- Top skin of a wafer scriber's table. Sheets lie on it, magnetic stops cling to it, and it sets two rules square to the cut.
- Datum: table centre, with the cut along x = 0 and the front at -y.
- Below: a 4 mm aluminium plate with a flat top 209 mm square.
- Two rules, each 101.25 x 15 x 2 mm, are glued to the plate itself. Their rear edges belong at y = -44.5 mm and their inner ends at x = -3.25 and 3.25 mm.
- Two posts stand on the skin. Their M4 screws come up through it at x = -19 and 7 mm, y = -96.5 and 96.5 mm.
- The rules must be square to the line of the posts within 0.3 mm over 100 mm.
- The stops' magnets pull through 1 mm of other material.
- The whole tool must stay under 2 kg.
- Glass dust, isopropanol. 200 a year.

Magnets need steel, but a table of solid steel would be heavy: 210 x 210 x 4 mm weighs about 1.4 kg. A 0.5 mm skin on the aluminium plate adds only about 0.16 kg. Type 430 is a stainless steel that magnets hold to, and it stands being handled and wiped.

The skin also works as the locating jig. Holes and slots are laser cut from one sheet, so the rules take their direction from the post screws. The holes are 4.2 mm, and an M4 thread can measure as little as 3.84 mm outside. Their play of up to 0.36 mm over 193 mm can skew the rules by 0.19 mm in 100, inside the 0.3 mm allowed.

Each slot is 15.3 mm wide for a 15 mm rule, which is pushed against the rear edge and the inner end. The slots run out through the sides. A 6.5 mm bridge between them keeps front and rear in one piece, so both rows of holes stay in register.

CAD program (CadQuery, mm):

```python
"""Facing."""

import cadquery as cq

PLATE = 210
PLATE_R = 1.5
PLATE_CHAMFER = 0.5
FACING, FACING_T = PLATE - 2 * PLATE_CHAMFER, 0.5  # magnetic stainless, which the guides cling to
FACING_HOLE = 4.2  # the upright screws locate the facing while it is bonded
RULE_Y = -44.5
RULE_SLOT = 15.3  # each rule is let into the facing, against its slot's rear edge and inner end
RULE_GAP = 6.5  # between the rules' inner ends, where the cutter passes
SPAN = 178
UPRIGHT_T = 15
BOLT_XS = (-19, 7)
BOLTS = [(x, side * (SPAN + UPRIGHT_T) / 2) for side in (-1, 1) for x in BOLT_XS]

facing = (
    cq.Workplane("XY")
    .box(FACING, FACING, FACING_T, centered=(True, True, False))
    .edges("|Z")
    .fillet(PLATE_R)
    .faces(">Z")
    .workplane(origin=(0, 0, 0))
    .pushPoints(BOLTS)
    .hole(FACING_HOLE)
    .pushPoints([(side * (FACING + RULE_GAP) / 2, RULE_Y - RULE_SLOT / 2) for side in (-1, 1)])
    .rect(FACING, RULE_SLOT)
    .cutThruAll()
)

result = facing
```
